- A hollow gearwheel that takes a motor's drive to a robot's roll shaft, and houses another wheel's bearings inside it.
- Datum: rear face z = 0, axis z forward.
- Pinion: 22 teeth, module 2, 96 mm away; its teeth cover z = −1 to 15.
- Outer support: a bearing of 80 mm bore at z = 17 to 27, and one of 60 mm bore at z = 64 to 74. Both are fitted from the front.
- Inner bearings: outer rings of 72 mm at z = 0 to 9, and 65 mm at z = 38 to 45. The inner wheel ends at z = 45.
- Shaft: 50 mm involute spline, module 1, 48 teeth. It enters blind from the front, with its tip at z = 48.
- Load: 101 N m peak, 1,430 rpm, in grease.
- 1,500 a year.

The centre distance and pinion give 74 teeth. At 101 N m the tooth force is 101 / 0.074 = 1,365 N, and a 14 mm face sees roughly 110 MPa in bending. Case-hardened 16MnCr5 carries that easily and resists wear.

The wheel is turned and hobbed, its spline broached, then hardened and ground on the tooth flanks and the four bearing seats. The 85 mm hub is well below the tooth roots, so the hob runs out freely.

Outside, the diameter steps down toward the front: 80, 78, 65, 60 mm. Each bearing slides over smaller metal and touches only its own seat. The 85 and 65 mm steps are their shoulders.

Inside, a 67 mm bore clears the nested wheel between its bearings. The spline fills z = 47 to 75, where nothing else needs the room. Its front teeth are coned over 2.5 mm so that the unseen shaft finds its way in. The wall round the nested wheel is at least 5.5 mm.

The model, in build123d:

```python
"""Roll wheel."""

import math
from collections import namedtuple
from functools import cache
from build123d import *

Z = Vector(0, 0, 1)
Drilling = namedtuple("Drilling", "at d depth kind pitch", defaults=(0,))  # at: the mouth; kind: clear, flat, sink (to the drill's point), tap, tap through, ream, slot (along x)
Bearing = namedtuple("Bearing", "bore outside width")
Spur = namedtuple("Spur", "module teeth start end hub length bore key spline", defaults=(None, None))  # spline: from, to in the bore
Spline = namedtuple("Spline", "module teeth tips neck run_out")  # the hob runs out in a neck


def up(z, spin=0):
    return Pos(0, 0, z) * Rot(0, 0, spin)


SPLINES = {20: Spline(0.5, 38, 19.8, 17.6, 7), **{d: Spline(1, d - 2, d - 0.4, d - 4.7, 10) for d in (24, 40, 50)}}  # involute, after DIN 5480, with the gear hob's tooth
TOOTH_LEAD = 2.5
B6804 = Bearing(20, 32, 7)
B6807 = Bearing(35, 47, 7)
B6810 = Bearing(50, 65, 7)
B6811 = Bearing(55, 72, 9)
B6812 = Bearing(60, 78, 10)
B6816 = Bearing(80, 100, 10)
SLIDE = 0.04
BACKLASH = 0.05
SEATED = 0.006
SNUG = 0.014
TIGHT = 0.02
POINT = 0.3  # length of a drill's point, in diameters
FLOOR = Location()
TWIST_WHEEL, TWIST_WHEEL_Z = Spur(2, 64, 0, 14, 38, 44, 24, spline=(18, 44)), 113
BEND_WHEEL, BEND_WHEEL_Z = Spur(2, 69, 0, 14, 59, 67, 40, spline=(38, 67)), 138
ROLL_WHEEL, ROLL_WHEEL_Z = Spur(2, 74, 0, 14, 85, 75, 50, spline=(47, 75)), 160
ROLL_JOURNALS, BEND_JOURNALS, TWIST_JOURNAL = (17, 64), (ROLL_WHEEL_Z - BEND_WHEEL_Z, 60), TWIST_WHEEL.length - B6807.width  # where they sit on the hubs
CROSS_WHEEL = Spur(2.5, 45, 8, 22, 36, 22, 20, spline=(8, 22))
SLOT_FLOAT = 1


def outline(corners):
    """A polygon; a third number rounds its corner."""
    area = sum(a[0] * b[1] - a[1] * b[0] for a, b in zip(corners, [*corners[1:], corners[0]]))
    with BuildSketch() as sketch:
        Polygon(*[corner[:2] for corner in corners[::1 if area > 0 else -1]], align=None)
        for x, y, radius in (corner for corner in corners if len(corner) == 3):
            fillet(sketch.vertices().sort_by_distance((x, y, 0))[0], radius)
    return sketch.face()


def turned(profile, at=FLOOR, mode=Mode.ADD):
    """Revolves a profile of (radius, z) about the z axis of a place."""
    return revolve(at * Plane.XZ.location * outline(profile), at.z_axis, mode=mode)


def block(face, start, end, at=FLOOR, taper=0, edge=0, foot=0, mode=Mode.ADD):
    """Extrudes a face along the z axis of a place; edge and foot round its far and near rims."""
    with BuildPart() as part:
        extrude(face, abs(end - start), dir=Z, taper=taper)
        for radius, rim in ((edge, -1), (foot, 0)):
            if radius:
                fillet(part.faces().sort_by(Axis.Z)[rim].edges(), radius)
    solid = part.part if end > start else part.part.mirror(Plane.XY)
    return add(at * up(start) * solid, mode=mode)


def drill_size(hole):
    return round(hole.d - hole.pitch + 0.01, 1) if hole.kind != "ream" else hole.d - (0.2 if hole.d <= 13 else 0.5)


def drill_depth(hole):
    """How deep the full diameter of the drill goes."""
    return hole.depth + {"tap": 2 * hole.pitch, "ream": 1, "flat": 0, "sink": 0}.get(hole.kind, 0.5)


@cache
def hole_shape(d, depth, kind, pitch):
    hole = Drilling(None, d, depth, kind, pitch)
    core, deep = drill_size(hole), drill_depth(hole)
    point = [(core / 2, -deep), (0, -deep - POINT * core)]
    end = {"tap": [(d / 2, -depth), (core / 2, -depth), *point], "ream": [(d / 2, -deep), *point], "sink": point}.get(kind, [(d / 2, -deep), (0, -deep)])
    with BuildPart() as part:
        if kind == "slot":
            with BuildSketch(Plane.XY.offset(-depth)):
                SlotCenterToCenter(2 * SLOT_FLOAT, d)
            extrude(amount=deep)
        else:
            turned([(0, 0.5), (d / 2, 0.5), *end])
    return part.solid()


def drill(holes, frame=FLOOR):
    """Cuts holes, given in the product's frame, into a piece that stands at frame."""
    for flat in (True, False):
        tools = [frame.inverse() * hole.at * hole_shape(*hole[1:]) for hole in holes if (hole.kind == "flat") == flat]
        if tools:
            add(tools, mode=Mode.SUBTRACT)


Round = namedtuple("Round", "outer inner")  # two runs of (radius, z), both with z rising


def stepped(steps, side=1, edge=0.5):
    """A run through steps of (diameter, from, to), with its free edges chamfered; side is -1 in a bore."""
    run = []
    for k, (d, start, end) in enumerate(steps):
        r = d / 2
        first, last = (min(edge, side * (d - steps[n][0]) / 2) if 0 <= n < len(steps) else edge for n in (k - 1, k + 1))
        run += [(r - side * first, start), (r, start + first)] if first > 0.1 and d else [(r, start)]
        run += [(r, end - last), (r - side * last, end)] if last > 0.1 and d else [(r, end)]
    return [point for k, point in enumerate(run) if k == 0 or math.dist(point, run[k - 1]) > 1e-6]


def round_piece(shape, holes=(), frame=FLOOR):
    inner = shape.inner or [(0, shape.outer[0][1]), (0, shape.outer[-1][1])]
    with BuildPart() as part:
        turned([*shape.outer, *reversed(inner)], up(0, 7))
        drill(holes, frame)
    return part.part


def half_tooth(module, teeth, r, backlash=BACKLASH):
    """Half the angle that a 20 degree involute tooth spans at a radius."""
    pitch_r, pressure = module * teeth / 2, math.radians(20)
    roll = math.acos(min(pitch_r * math.cos(pressure) / r, 1))
    return (math.pi * module / 2 - backlash) / (2 * pitch_r) + math.tan(pressure) - pressure - math.tan(roll) + roll


def toothed_face(module, teeth, backlash=BACKLASH):
    pitch_r, step = module * teeth / 2, 2 * math.pi / teeth
    root, tip = pitch_r - 1.25 * module, pitch_r + module
    start = max(root, pitch_r * math.cos(math.radians(20)))

    def point(r, tooth, side):
        angle = tooth * step + side * half_tooth(module, teeth, r, backlash)
        return Vector(r * math.cos(angle), r * math.sin(angle))

    edges = []
    for k in range(teeth):
        for side in (-1, 1):
            edges.append(Edge.make_three_point_arc(*(point(r, k, side) for r in (start, (start + tip) / 2, tip))))
            if start > root:
                edges.append(Edge.make_line(point(root, k, side), point(start, k, side)))
        edges += [Edge.make_line(point(tip, k, -1), point(tip, k, 1)), Edge.make_line(point(root, k, 1), point(root, k + 1, -1))]
    return Face(Wire(edges))


def spline_bore(d):
    return d - 4 * SPLINES[d].module


def spline_face(d, play=0):
    return toothed_face(SPLINES[d].module, SPLINES[d].teeth, play)


def hub_spline(d, start, end):
    block(spline_face(d), start, end, mode=Mode.SUBTRACT)


def hub_keyway(bore, key, start, end):
    block(outline([(0, -key.width / 2), (bore / 2 + key.hub, -key.width / 2), (bore / 2 + key.hub, key.width / 2), (0, key.width / 2)]), start, end, mode=Mode.SUBTRACT)


def spur_blank(gear, over=0):
    rim = [(gear.hub, 0, gear.start), (gear.module * (gear.teeth + 2) + over, gear.start, gear.end), (gear.hub, gear.end, gear.length)]
    bore = [(gear.bore, 0, gear.length)]
    spline = gear.spline and (spline_bore(gear.bore), *gear.spline)
    if gear is CROSS_WHEEL:
        rim[:1] = [(23.6, 0, 1), (gear.hub, 1, gear.start)]  # the nose bears on an inner ring
        bore = [(gear.bore + SNUG + SLIDE, 0, gear.spline[0]), spline]  # a plain land centres it
    if gear is TWIST_WHEEL:
        rim[2:] = [(gear.hub, gear.end, TWIST_JOURNAL), (B6807.bore + SNUG, TWIST_JOURNAL, gear.length)]
        bore = [(B6804.outside - SEATED, 0, B6804.width), (28.5, B6804.width, gear.spline[0]), spline]
    if gear is BEND_WHEEL:
        (rear, front), floor = BEND_JOURNALS, TWIST_WHEEL_Z + TWIST_WHEEL.length - BEND_WHEEL_Z
        rim[2:] = [(gear.hub, gear.end, rear), (B6811.bore + SNUG, rear, rear + B6811.width), (B6811.bore - 1.5, rear + B6811.width, front), (B6810.bore + SNUG, front, gear.length)]
        bore = [(B6807.outside + 2, 0, floor - 8), (B6807.outside - SEATED, floor - 8, floor), (gear.bore + 3, floor, gear.spline[0]), spline]
    if gear is ROLL_WHEEL:
        (rear, front), inner, waist = ROLL_JOURNALS, BEND_JOURNALS[1] - BEND_JOURNALS[0] - 1, gear.spline[0] + 6
        rim[2:] = [(gear.hub, gear.end, rear), (B6816.bore + SNUG, rear, rear + B6816.width), (B6816.bore - 2, rear + B6816.width, waist), (65, waist, front), (B6812.bore + SNUG, front, gear.length)]
        bore = [(B6811.outside - SEATED, 0, B6811.width), (67, B6811.width, inner), (B6810.outside - TIGHT, inner, gear.spline[0]), spline]
    inside = stepped(bore, -1)
    if gear in (TWIST_WHEEL, BEND_WHEEL, ROLL_WHEEL):
        inside[-2:] = [(spline[0] / 2, gear.length - TOOTH_LEAD), (spline[0] / 2 + TOOTH_LEAD, gear.length)]
    return Round(stepped([step for step in rim if step[2] > step[1]], edge=0.3), inside)


gear = ROLL_WHEEL
holes = ()
frame = FLOOR

with BuildPart() as part:
    block(toothed_face(gear.module, gear.teeth), -1, gear.length + 1)
    add(round_piece(spur_blank(gear, 2)), mode=Mode.INTERSECT)
    if gear.key:
        hub_keyway(gear.bore, gear.key, -1, gear.length + 1)
    if gear.spline:
        hub_spline(gear.bore, *gear.spline)
    drill(holes, frame)

result = part.part
```
